A ball screw lifts the mast of a server lifter by pushing up under a hollow steel tie. This part sits inside the tie and passes the nut's thrust to a rubber pad under the tie's top wall.

- Space in the tie: 74 mm wide, 34 mm high, entered from its open end. The pad takes 9.5 mm of the height.
- The nut comes from below. Body 40 mm, flange 62 mm and 12 mm thick, with six holes for M6 × 25 screws on a 51 mm circle, at 45, 90, 135, 225, 270 and 315°.
- Two shoulder screws from above keep the parts together, 96 mm apart on the tie's length. Their M8 ends are 13 mm long.
- Nut and part must float 1.5 mm sideways together.
- Thrust up to 8.8 kN, on rubber that should stay below 2 MPa.
- 300 a year.

The rubber sets the area. A plate of 64 × 130 mm, less the openings for nut and screws, leaves about 6,350 mm² of pad, so 8.8 kN presses with 1.4 MPa. At 64 mm wide it has 5 mm free on each side in the tie, more than the float needs.

It is 15 mm thick for its threads: the M6 screws reach 13 mm into it past the flange, and so do the M8 ends. That is also stiff enough to load the pad evenly. Beyond the flange each end overhangs 34 mm, and the pad's pressure bends it to only about 20 MPa. With the pad it fills 24.5 mm of the tie's 34 mm height.

Laser-cut S355 plate does the job, with the eight threaded holes drilled and tapped afterwards: their 5 and 6.8 mm tapping drills are too narrow for a laser to match cleanly through 15 mm. The middle hole is 40.5 mm, so the nut's body slips through and the flange seats flat. The corners are rounded to 6 mm for sliding in from the tie's end. Zinc plating protects it where paint would spoil the threads and the seat.

The part in OpenSCAD (millimetres):

```openscad
// Nut plate.

$fn = 96;

NUT_D = 40;
NUT_PCD = 51;
NUT_ANGLES = [45, 90, 135, 225, 270, 315];
NUT_PLATE = [64, 130, 15];
FLOAT_SCREWS = 96;
FLOAT_SCREW = [10, 20, 8, 13, 16, 7];
NUT_HOLE = NUT_D + 0.5;
NUT_HOLES = [for (a = NUT_ANGLES) NUT_PCD / 2 * [cos(a), sin(a)]];

module plate() {
    linear_extrude(NUT_PLATE[2])
        difference() {
            offset(r = 6) offset(delta = -6)
                square([NUT_PLATE[0], NUT_PLATE[1]], center = true);

            circle(d = NUT_HOLE);

            for (p = NUT_HOLES)
                translate(p) circle(d = 6);

            for (y = [-1, 1] * FLOAT_SCREWS / 2)
                translate([0, y]) circle(d = FLOAT_SCREW[2]);
        }
}

plate();
```
